A bench balance is levelled by two finger wheels under its front corners. Heights are from the bench, at mid-setting.
- Turns a stainless stud, 8 mm across and 32 mm long, that stands on the bench on a flat tip 4 mm across. Its M8 x 1 thread starts at 15 mm and runs up into the housing; below that it may be knurled.
- Sits in a round pocket of the housing, 47 mm across, with its roof at 17 mm. The wheel must be able to rise 2 mm toward it.
- The housing's front corner is cut off 14.5 mm from the stud's axis; fingers reach in there.
- Carries up to 36 N; assume friction of 0.2. It should turn with less than 5 N at the rim.
- Wiped with water or ethanol.
- 6,000 a year.

Thread and tip resist with about 36 x (0.2 x 3.7 + 0.2 x 1.3 + 0.16) = 42 N mm. A wheel 43 mm across turns that with 2 N at the rim, keeps 2 mm of air round it in the pocket, and stands 7 mm proud of the housing's corner for the fingers.

It is ABS, moulded straight over the stud's knurl, so nothing has to be pressed or pinned. It is 8 mm high and sits from 7 to 15 mm above the bench, which leaves the 2 mm of travel. A solid disc that thick would sink and warp. So it is hollowed from below to a 3 mm rim, a 2.5 mm web and a 2.3 mm hub wall, and the closed face is on top. Forty-four flutes, 0.8 mm deep, give grip. They run straight up, so they leave the mould with the rim, which has 1 degree of draft.

The part in build123d (millimetres):

```python
"""Levelling wheel. z = 0 is its underside, 7 mm above the bench."""

from math import radians, tan
from build123d import *

CUT = Mode.SUBTRACT
WHEEL_D = 43
WHEEL_H = 8
WHEEL_RIBS = 44
STUD_D = 8


def posts(points, d, z0, z1, draft=0, mode=Mode.ADD, on=Plane.XY):
    """Bosses or holes, d across at z0, that widen by their draft toward z1."""
    h = abs(z1 - z0)
    with Locations(*[on.location * Pos(*p, (z0 + z1) / 2) * Rot(180 * (z1 < z0), 0, 0) for p in points]):
        if draft:
            Cone(d / 2, d / 2 + h * tan(radians(draft)), h, mode=mode)
        else:
            Cylinder(d / 2, h, mode=mode)


def holes(points, d, z0, z1, draft=0, on=Plane.XY):
    posts(points, d, z0, z1, draft, CUT, on)


def turned(*profile):
    with BuildPart() as piece:
        with BuildSketch(Plane.XZ):
            Polygon(*profile, align=None)
        revolve(axis=Axis.Z)
    return piece.part


with BuildPart() as wheel:
    posts([(0, 0)], WHEEL_D, 0, WHEEL_H, -1)
    with PolarLocations(WHEEL_D / 2 + 0.1, WHEEL_RIBS):
        Cone(0.9, 1.05, WHEEL_H, align=(Align.CENTER, Align.CENTER, Align.MIN), mode=CUT)
    add(turned((6.3, 0), (18.5, 0), (18.3, WHEEL_H - 2.5), (6.5, WHEEL_H - 2.5)), mode=CUT)
    holes([(0, 0)], STUD_D, 0, WHEEL_H)

result = wheel.part
```
